The inverter of a portable generator stands upright 8 mm above the plastic floor, held at its left and right. Design one bracket for both sides; we need 40,000 a year.

Datum is the corner where the floor meets the plane of the inverter's rear mounting faces. On each side there are four fixing points, all in one upright plane that runs front to rear:

- on the inverter, M5 threads 22 and 78 mm above the floor
- in the floor, holes for 4.8 mm tapping screws, 22 and 78 mm behind the corner

The inverter's side wall runs 15 mm inboard of that plane. Its centre of mass lies 91 mm up. Shocks in a van push each bracket with 60 N, forward or back. Cooling air, sometimes damp, flows past.

Forward and backward loads ask for a triangle, so the bracket is a gusset with one flange on the floor and a like flange on the inverter. The two flanges mirror each other across the corner. Turned over, the same piece therefore fits the other side, and one die serves both.

The holes lie 13 mm from the gusset's face, which leaves 2 mm to the inverter's wall. The flanges are 24 mm wide.

A push of 60 N at 91 mm lifts the rear floor screw with about 78 N. Bending 24 mm of the 1.9 mm flange, 12 mm from the gusset, this gives 78 × 12 / 14.4 = 65 MPa, moderate for DC01 steel.

Both flanges start 10 mm away from the corner, so the two bends don't run into each other. The blank is cut and pierced in a compound die, bent twice, and painted against damp. The 5.8 mm holes leave some play for the plastic floor's tolerance.

The model, in FreeCAD:

```python
"""Inverter bracket. A gusset with two like flanges; turned over, it serves the other side."""

import math

import FreeCAD as App
import Part
from FreeCAD import Vector

ANGLE_T = 1.9
ANGLE_L = 90
ANGLE_W = 24
ANGLE_HOLE = 13
ANGLE_FEET = (22, 78)


def strip(t, width):
    """An L of bent sheet, with an inner radius of one thickness."""
    inner = 2 * t - t * math.sqrt(0.5)
    outer = 2 * t - 2 * t * math.sqrt(0.5)
    flange = Part.makePolygon([Vector(2 * t, 0, 0), Vector(ANGLE_W, 0, 0), Vector(ANGLE_W, t, 0), Vector(2 * t, t, 0)])
    inner_bend = Part.Arc(Vector(2 * t, t, 0), Vector(inner, inner, 0), Vector(t, 2 * t, 0)).toShape()
    web = Part.makePolygon([Vector(t, 2 * t, 0), Vector(t, 3 * t, 0), Vector(0, 3 * t, 0), Vector(0, 2 * t, 0)])
    outer_bend = Part.Arc(Vector(0, 2 * t, 0), Vector(outer, outer, 0), Vector(2 * t, 0, 0)).toShape()
    profile = Part.Wire(flange.Edges + [inner_bend] + web.Edges + [outer_bend])
    return Part.Face(profile).extrude(Vector(0, 0, width))


ANGLE_START, ANGLE_TIP = 10, 12

t, a, b = ANGLE_T, ANGLE_START, ANGLE_L
points = [(2 * t, a), (a, 2 * t), (b, 2 * t), (b, ANGLE_TIP), (ANGLE_TIP, b), (2 * t, b), (2 * t, a)]
gusset = Part.Face(Part.makePolygon([Vector(0, y, z) for y, z in points])).extrude(Vector(t, 0, 0))

side = strip(t, b - a).translated(Vector(0, 0, a))
for d in ANGLE_FEET:
    side = side.cut(Part.makeCylinder(5.8 / 2, t, Vector(ANGLE_HOLE, 0, d), Vector(0, 1, 0)))

# The two flanges mirror each other about the plane y = z
base = side.mirror(Vector(0, 0, 0), Vector(0, 1, -1))

result = gusset.multiFuse([side, base]).removeSplitter()
Part.show(result)
```
